A waterproof servo's case is closed from below by this cover, which must come off for repairs and go back without leaking. The case end is 40.5 × 20.5 mm, with a 38.1 × 18.1 mm recess 1 mm deep. Round it a soft gasket, 0.55 mm wide, lies in a rebate 0.7 mm wide and 0.68 mm deep that is open to the recess, and it needs a flat metal face. From the centre of that joint, four M2 screws pass at ±17.5, ±7.5 mm; their heads, 3.8 mm across and 1.3 mm high, must not stand out below, and each seals on a 2 × 0.5 mm O-ring. Motor tags and wires hang 0.4 mm below the joint near x = −7.75, y = ±5. A rubber cable seal, 6.8 mm wide, stands just inside the wall at one end. The yearly need is 20,000.

The heads set the thickness. A 1.3 mm counterbore and a 0.4 mm ring seat, which squeezes the 0.5 mm cord by 20%, take 1.7 mm. A 2.5 mm plate with a 0.9 mm spigot leaves 1.7 mm of metal under each ring.

I mill it from 6061 flat bar in two set-ups and anodise it. The spigot is 38.0 × 18.0 mm, and sits in the recess with 0.05 mm a side. The gasket's rebate takes the first 0.68 mm of the recess's wall, so the spigot is 0.9 mm high with only a 0.1 mm lead-in: 0.12 mm of its straight side enters the recess, and its end stays 0.1 mm off the recess's floor. On a 0.8 mm spigot with a 0.3 mm lead-in, the straight side would end at 0.5 mm and the play would be 0.23 mm a side. That could leave 0.52 mm for the 0.55 mm gasket and pinch it; now the gasket has at least 0.7 mm. A pocket down to a 1.3 mm floor leaves 0.8 mm under the motor tags. Its corners have a 7.5 mm radius, because a squarer pocket would run into the screw seats.

The spigot is cut away 7 mm wide for the cable seal. I cut it at both ends, so the cover can't be fitted the wrong way round.

The part in build123d (millimetres):

```python
"""Bottom cover, from the centre of its outer face, with z up into the case; the joint is at z = 2.5."""

from build123d import *

UP = (Align.CENTER, Align.CENTER, Align.MIN)
LENGTH, WIDTH, CORNER = 40.5, 20.5, 0.8
LID_H = 2.5
SCREW_X, SCREW_Y = 17.5, 7.5
SCREWS = [(i * SCREW_X, j * SCREW_Y) for i in (1, -1) for j in (1, -1)]
NEST_WALL, NEST_PLAY = 1.2, 0.05  # the case's wall round its recess, and how much smaller the spigot is on each side
NEST_R = WIDTH / 2 - SCREW_Y - NEST_WALL
LEAD_IN = 0.1  # short, so that the spigot's straight side reaches past the gasket's rebate, which is 0.68 deep
LID_CHAMFER = 0.3
SPIGOT_H, SPIGOT_WALL, LID_FLOOR, LID_POCKET_R = 0.9, 1, 1.3, 7.5
HEAD_SEAT_D, SCREW_HOLE = 4, 2.2
RING_SEAT_D, RING_SEAT_H, SPIGOT_GAP = 3.2, 0.4, 7
HEAD_H = 1.3


def case_outline(inset=0.0, z=0.0):
    """The plan of the case, or of a recess inside it whose corners are centred on the screws."""
    with BuildSketch(Plane.XY.offset(z)) as outline:
        RectangleRounded(LENGTH - 2 * inset, WIDTH - 2 * inset, NEST_R + NEST_WALL - inset if inset else CORNER)
    return outline.sketch


def lid_pocket(z=0.0):
    inset = NEST_WALL + NEST_PLAY + SPIGOT_WALL
    with BuildSketch(Plane.XY.offset(z)) as pocket:
        RectangleRounded(LENGTH - 2 * inset, WIDTH - 2 * inset, LID_POCKET_R)
    return pocket.sketch


with BuildPart() as lid:
    extrude(case_outline(), LID_H)
    chamfer(lid.edges().group_by(Axis.Z)[0], LID_CHAMFER)
    # spigot, hollowed for the motor's tags, and cut away for the strain relief at both ends, so that the cover fits either way round
    extrude(case_outline(NEST_WALL + NEST_PLAY, LID_H), SPIGOT_H)
    chamfer(lid.edges().group_by(Axis.Z)[-1], LEAD_IN)
    extrude(lid_pocket(LID_FLOOR), LID_H, mode=Mode.SUBTRACT)
    with Locations((0, 0, LID_H)):
        Box(LENGTH, SPIGOT_GAP, SPIGOT_H, align=UP, mode=Mode.SUBTRACT)
    # flush screw heads, each over an O-ring
    with Locations(*SCREWS):
        Cylinder(HEAD_SEAT_D / 2, HEAD_H, align=UP, mode=Mode.SUBTRACT)
        Cylinder(RING_SEAT_D / 2, HEAD_H + RING_SEAT_H, align=UP, mode=Mode.SUBTRACT)
        Cylinder(SCREW_HOLE / 2, LID_H + SPIGOT_H, align=UP, mode=Mode.SUBTRACT)

result = lid.part
```
